A truck's battery, about 400 kg in a steel tray, is rolled in sideways by one person. It needs guides at both ends of its travel, in front and behind, so that it can't run skew on its rollers.

Datums are the deck's top and the tray's centreline, which runs across the truck. The tray is 291 wide and its underside runs 28 above the deck. Its ends are tapered. Other parts stand from 152.5 either side of the centreline: a cabinet post's foot in front, and the rear wall behind. The tray's rollers lie between the guides; they reach 139 either side of the centreline, and down to 2 above the deck. All these go in after the guides. Behind, the deck ends 147.5 from the centreline, against the bulkhead, whose top edge is flush with it.

Lengthwise, stay between 200 and 418 from the truck's middle. Nearer in, welding heat would distort a milled bearing seat. Allow for a side push of 400 N. Four go into each truck, 160 a year.

Only 7 mm separates the tray's side from the nearest neighbour. I divide it into 1 mm of play, a 5 mm plate and 1 mm behind.

The plate is laser-cut S355, welded upright on its long edge. It is 40 high, so it overlaps the tray by 12. It runs from 220 to 415, which gives 195 of bearing length and keeps the seam clear of the milled seat. A tray that runs skew bears on one end of a guide, so I count on only 34 of its length for a push of 400 N near the top, about 34 up. That gives 400 x 34 / (34 x 5² / 6) = 96 MPa in the plate's foot, against a yield of 355.

The weld goes on the tray's side only, because a fillet behind would foul the post's foot or the rear wall. It has 28 mm of height under the tray, so it doesn't touch the tray either. It is a 4 mm fillet, which stays 3.5 clear of the rollers. The push tips the plate about its back edge, so the weld's 2.8 throat is pulled with 400 x 34 / 5 = 2720 N, or 29 MPa over the same 34.

The two rear guides stand across the joint of deck and bulkhead, so that joint is ground flush before they go on. A weld on one side also pulls the plate toward the tray, and a lean of 1.4 degrees would use up the 1 mm of play. After welding, the guides are set back upright until a gauge 292 wide passes between front and rear.

The top corners have a radius of 8. The plate has no holes and is the same in all four places.

The part in FreeCAD (millimetres):

```python
"""Battery guide. Keeps the tray straight on its rollers; it is welded from the tray's side only.

x runs from the truck's middle, and z up from the deck's top; y = 0 is the middle of the plate's thickness, 149 from the tray's centreline.
"""

import FreeCAD as App
import Part
from FreeCAD import Vector

GUIDE_T = 5
GUIDE_H = 40
GUIDE_X = (220, 415)

inner, outer = GUIDE_X
guide = Part.makeBox(outer - inner, GUIDE_T, GUIDE_H, Vector(inner, -GUIDE_T / 2, 0))
corners = [e for e in guide.Edges
           if abs(e.CenterOfMass.z - GUIDE_H) < 0.01 and abs(e.Length - GUIDE_T) < 0.01]
guide = guide.makeFillet(8, corners)

result = guide
Part.show(result)
```
